Hang a stereo depth camera under a robot's top plate so that it looks forward and 15 degrees down. The camera weighs 86 g, measures 90 × 24 × 24 mm, and has two M3 threads in its back at ±22 mm on its long centreline; the centre of its back lies 20 mm below the plate's underside and 31 mm ahead of two M4 threads in the plate, which are 30 mm apart. It stays indoors behind a shell, its aim must not need adjusting at assembly, and 1,000 are made a year.

The load is under 1 N, so what matters is the angle. A single bend sets it, and there is nothing to adjust. I laser-cut the bracket from 2 mm DC01, bend it once and zinc plate it.

The foot lies flat under the plate, with two 4.5 mm holes for the M4 screws. The tab bends down and back, making 75 degrees with the foot, so the camera on its front face looks 15 degrees below level. Two 3.4 mm holes at ±22 mm take the camera's screws from behind.

At 60 mm, the width leaves 8 mm of metal beyond the camera's hole centres. The tab ends 10 mm below the camera's centreline, inside the camera's own height, so it adds nothing below it.

The part in FreeCAD (millimetres):

```python
"""Camera bracket, drawn at its place in the robot: the front is -y, z is the height above the floor, and the top plate's underside is at z = NECK_TOP = 511."""

import FreeCAD as App
import Part
from FreeCAD import Vector

NECK_TOP = 511
CLEAR = {3: 3.4, 4: 4.5, 5: 5.5, 6: 6.6, 8: 9}  # clearance holes
SIDES = {"left": 1, "right": -1}


def paired(*points):
    """The points and their mirror images across the robot."""
    return [(s * x, *rest) for s in SIDES.values() for x, *rest in points]


THIN = 2
BOW_SCREWS = paired((22, 0))
BOW_FEET = paired((15, -90))
BOW_SEAT = App.Placement(Vector(0, -121, 491), App.Rotation(Vector(1, 0, 0), 15))  # the middle of the camera's back, tilted 15 degrees down
FAR = 1400  # past everything

seat = BOW_SEAT.Base
up = BOW_SEAT.Rotation.multVec(Vector(0, 0, 1))
back = BOW_SEAT.Rotation.multVec(Vector(0, 1, 0))
down = Vector(0, 0, -1)

knee, toe = [seat + up * d for d in ((NECK_TOP - seat.z) / up.z, -10)]
heel = Vector(0, BOW_FEET[0][1] + 7, NECK_TOP)
inner_knee = knee + (down + back) * (THIN / (1 + down.dot(back)))

# The section of bent sheet
points = [heel, knee, toe, toe + back * THIN, inner_knee, heel + down * THIN]
section = Part.Face(Part.makePolygon(points + points[:1]))
bracket = section.translated(Vector(-30, 0, 0)).extrude(Vector(60, 0, 0))

# The bend, with an inside radius of one thickness
for corner, radius in ((knee, 2 * THIN), (inner_knee, THIN)):
    edges = [e for e in bracket.Edges if e.CenterOfMass.distanceToPoint(corner) < 0.01]
    bracket = bracket.makeFillet(radius, edges)

holes = [Part.makeCylinder(CLEAR[4] / 2, FAR, Vector(x, y, 0)) for x, y in BOW_FEET]
holes += [
    Part.makeCylinder(CLEAR[3] / 2, 3 * THIN, BOW_SEAT.multVec(Vector(x, -THIN, z)), back)
    for x, z in BOW_SCREWS
]
bracket = bracket.cut(holes)

result = bracket
Part.show(result)
```
